In a desk bell, a 3 mm rod with a button on top slides up and down through this piece, which also clamps the gong to the stand and ends the rod's travel both ways. Take the top of the gong's crown as zero. The gong is 3 mm thick there, with a 6.2 mm hole and a flat top 13.6 mm across. Below it the stand has an M6 x 1 thread from 3 to 10.5 mm down.

The shoulder of the rod's head, 4.5 mm across, must stop at 10.5 mm below zero. The button's hub, 7.6 mm across, must land at 10 mm above. A hand may lean on the button with 200 N. The travel between these stops sets how the bell rings, so both faces must be accurate. The piece shows, is used indoors, and 5,000 are needed yearly.

Both stop faces and the clamping face are square to one axis, which makes this a turned part, in free-machining brass C360. It is 20.5 mm long from stop to stop.

The bore is 3.2 mm for the 3 mm rod. Over the full length that play lets the rod tilt by only about 0.6° (0.2 / 20.5).

The shank carries M6 on its lower 8.5 mm and stays plain for 2 mm under the collar, within the gong's thickness, so the thread can run out before the clamping face. The bore leaves a 0.8 mm wall under the thread root.

The collar, 13 mm across and 4 mm high, sits within the gong's flat and gives pliers with soft jaws something to grip. Above it a 7.2 mm neck rises 6 mm to meet the hub. At 200 N the neck sees about 6 MPa (200 N over 33 mm²).

The part in CadQuery (millimetres):

```python
"""Guide. z = 0 is the face under the collar."""

import cadquery as cq

EDGE = 0.2
CROWN_Z = 43
BOSS_TOP = (6.8, 53.5)
COLLAR_D = 13
COLLAR_H = 4
NECK_D = 7.2
NECK_H = 6
SHANK_D = 6
SHANK_CHAMFER = 0.6
BORE_D = 3.2
SHANK_L = BOSS_TOP[1] - CROWN_Z

collar = cq.Workplane("XY").circle(COLLAR_D / 2).extrude(COLLAR_H).edges("%CIRCLE").chamfer(EDGE)
neck = cq.Workplane("XY").circle(NECK_D / 2).extrude(COLLAR_H + NECK_H).faces(">Z").edges().chamfer(EDGE)
shank = cq.Workplane("XY").circle(SHANK_D / 2).extrude(-SHANK_L).faces("<Z").edges().chamfer(SHANK_CHAMFER)

guide = collar.union(neck).union(shank).faces(">Z").workplane().hole(BORE_D)

result = guide
```
